This is the fixed half of a contactor's AC magnet, 6,000 a year, driven by 2,800 turns at 230 V, 50 Hz; it pulls an armature through 5 mm and holds it against 58 N of springs without chattering or sticking. Heights run from its underside, which rests on a rubber cushion in a seat 46.4 × 20.4 mm: the coil's bobbin, 22 mm high and 31.4 wide with a 14.5 × 20.5 mm bore, sits at 7 mm, and the closed armature meets the core at 18 mm with a 14 mm middle leg and two 7 mm outer legs, 46 mm across and 20 deep. Two copper rings, 1.5 mm thick with sides 1.5 mm wide and openings of 3.8 × 21.6 mm, have to be let into the outer poles below the faces where the armature lands.

Alternating flux would drive eddy currents through a solid block and heat it. The core is therefore an E stamped from 0.5 mm electrical steel, forty sheets making the 20 mm stack. Loose, the sheets would hum in their seat, which is 0.4 mm wider than the stack, and could not be ground as one piece. Two weld seams across the full 20 mm of the underside, one below each outer leg, join them before the poles are ground. They are dressed flush, so the core lies flat on its cushion; with both on that one face, they close no loop around the flux.

The middle leg is 14 mm wide. At 230 V the flux density is 230/(4.44 × 50 × 2,800 × 0.00028 m²) = 1.3 T. Each outer leg and the back carry half that flux, so 7 mm is enough for them. The legs rise 11 mm above the back, half the bobbin's height, which puts the working gap in the middle of the coil.

The pull of an AC magnet drops to nothing twice a cycle, and the armature would chatter. A slot in each outer pole, 1.7 mm wide and 2 mm deep, takes one side of a ring around the outer 3.6 mm of the pole. Flux there lags and keeps some pull on. The ring lies 0.5 mm below the face.

The outer poles are ground and take the landing. The middle leg is 0.2 mm shorter, so leftover magnetism cannot hold the armature in.

The model, in FreeCAD:

```python
"""Core."""

import FreeCAD as App
import Part
from FreeCAD import Vector

LEG = 7
WINDOW = 9
STACK = 20
CORE_LEG = 11
CORE_W = 4 * LEG + 2 * WINDOW
SHADED = 3.6
RING_SIDE = 1.5
RING_PLAY = 0.1
RETURN_X = LEG + WINDOW / 2


def block(width, height, x, z):
    """Box through the whole stack, centred on x, its bottom at z."""
    return Part.makeBox(width, STACK, height, Vector(x - width / 2, -STACK / 2, z))


def e_stack(legs):
    """Laminated E, its back on z = 0."""
    stack = block(CORE_W, LEG + legs, 0, 0)
    windows = [block(WINDOW, legs, x, LEG) for x in (-RETURN_X, RETURN_X)]
    return stack.cut(windows)


legs = CORE_LEG

slot = RING_SIDE + 2 * RING_PLAY
slot_x = (CORE_W - 2 * SHADED - slot) / 2
# two weld seams across the underside, dressed flush, join the sheets
core = e_stack(legs)
# residual gap in the middle leg, against sticking
core = core.cut(block(2 * LEG, 1, 0, LEG + CORE_LEG - 0.2))
core = core.cut([block(slot, 3, x, LEG + CORE_LEG - 2) for x in (-slot_x, slot_x)])

result = core.removeSplitter()
Part.show(result)
```
